A shredder's cutting head stands on four sills, one under each side wall and each end wall. Each of its side walls, 1,340 long and 30 thick, needs a foot along its lower outer edge that holds the head down. That makes 80 feet a year.

Positions run from the middle of the wall's length and from its underside:
- sill: flat and level with the wall's underside, with M20 threads 25 out from the wall at 0, ±354 and ±607.5
- wall ribs: 20 thick, standing on the foot at ±177 and ±531
- wall bolts: heads 35 across, 55 up, at ±570 and ±645.

If one rotor jams against the head, 26 kNm tries to tip it. The two rows of sill threads are 1,070 apart, so one row must hold 26 / 1.07 = 24 kN. Pins locate the head; the foot only has to clamp. The space is dusty and often wet.

Tipping asks 24 kN of five screws, about 4.9 kN each, at 25 mm from the wall. Even if only 50 mm of the flange's length carried one screw, the root would see 4,900 x 25 / (50 x 25² / 6), about 24 MPa. So a mild steel bar 50 x 25 is ample, and it welds readily to the wall and its ribs.

The 50 mm width gives a 37 mm washer 6.5 mm at each side. The holes are 22, because pins locate the head and the screws need play. Three of them lie midway between ribs, where a spanner has most room. The end ones lie midway between the wall bolts, whose heads leave a gap of 40 for the screw's head.

The bar is sawn to 1,340 with stock on its underside. It is faced and drilled only after welding, together with the wall, since welding would pull a finished sole out of flat and the head would rock on its sills. Then it is painted with the wall, since bare mild steel would rust in the wet.

CAD program (FreeCAD, mm):

```python
"""Bottom flange."""

import FreeCAD as App
import Part
from FreeCAD import Vector

HEAD_L = 1340
CHAMBER_L = 1110
FLANGE_W = 50
FLANGE_T = 25
BAY = 354
BULKHEAD_T = 30
END_PLATE_T = 50
BULKHEAD_Y, END_PLATE_Y = (CHAMBER_L + BULKHEAD_T) / 2, (HEAD_L - END_PLATE_T) / 2
FOOT_BOLTS_Y = (-(BULKHEAD_Y + END_PLATE_Y) / 2, -BAY, 0, BAY, (BULKHEAD_Y + END_PLATE_Y) / 2)
CLEAR = {4: 4.5, 5: 5.5, 6: 6.6, 8: 9, 10: 11, 12: 13.5, 16: 17.5, 20: 22}


def plate(length, width, t, *holes):
    """A plate or flat bar on z = 0, with through holes given as (diameter, places)."""
    piece = Part.makeBox(length, width, t, Vector(-length / 2, -width / 2, 0))
    for d, places in holes:
        for x, y in places:
            piece = piece.cut(Part.makeCylinder(d / 2, t, Vector(x, y, 0)))
    return piece


result = plate(HEAD_L, FLANGE_W, FLANGE_T, (CLEAR[20], [(y, 0) for y in FOOT_BOLTS_Y]))
Part.show(result)
```
